A service hatch in the flat floor of a robot's hull, 160 mm across and 216 mm long, needs a lid that also drains any water that gets in. From the hatch's centre, M4 threaded stops stand 1.5 mm below the floor: 92 mm to each side at 40 and 120 mm ahead and behind, and on the centre line at 120 mm ahead and behind. The hull is 206 mm wide, its floor lies 132 mm above the ground, and no rigid part may hang below 100 mm. The drain is a push-in rubber valve for a 10 mm hole. The lid must keep out road spray and jets and may scrape a kerb; 100 a year.

The lid hangs below the floor, so every millimetre of depth costs ground clearance. A flat plate is the shallowest answer: 2 mm of 5052-H32, laser-cut, tumbled and powder-coated, with its underside 128.5 mm above the ground.

It measures 200 × 256 mm, 8 mm beyond the screws on every side and 3 mm inside the hull's flanks, so no edge catches there. The 8 mm corners do the same.

A foam band of 2.2 mm lies between the hatch's edge and the screws and is squeezed to the 1.5 mm that the stops leave. Ten 4.5 mm holes take the M4 screws. Their longest spacing is 92 mm, which keeps so thin a plate close to flat against the foam.

The plate is the lowest surface inside the hull, so water collects on it. The 10 mm drain hole is in its middle and works best when the robot stands level.

The model, in OpenSCAD:

```openscad
/* Belly lid. The hull's lowest point, with its drain.

Drawn where it stands in the robot: z is up from the ground, y runs to the rear from midway between the axles,
and the hatch's centre is at x = 0, y = 188. */

$fn = 96;
eps = 0.01;

SHEET = 2;
LID_GAP = 1.5;
CLEARANCE_M4 = 4.5;  // ISO 273, medium
HULL_LOW = 132;

// hatch under the rear motors and their drivers
BELLY_X = 80;
BELLY_Y = [80, 296];
BELLY_LAND = 12;
DRAIN_D = 10;

BELLY_MID = (BELLY_Y[0] + BELLY_Y[1]) / 2;
BELLY_Z = HULL_LOW - LID_GAP - SHEET;
BELLY_REACH = [BELLY_X + BELLY_LAND, BELLY_Y[1] - BELLY_MID + BELLY_LAND];
BELLY_SCREWS = [
    for (i = [-1, 0, 1], j = [-3, -1, 1, 3])
        if (i != 0 || abs(j) == 3) [i * BELLY_REACH[0], j * BELLY_REACH[1] / 3]
];
EDGE = 8;

module outline() {
    offset(r = EDGE)
        square(2 * BELLY_REACH, center = true);
}

module hole(d) {
    translate([0, 0, -eps])
        cylinder(d = d, h = SHEET + 2 * eps);
}

translate([0, BELLY_MID, BELLY_Z])
    difference() {
        linear_extrude(height = SHEET)
            outline();
        for (at = BELLY_SCREWS)
            translate(at)
                hole(CLEARANCE_M4);
        hole(DRAIN_D);
    }
```
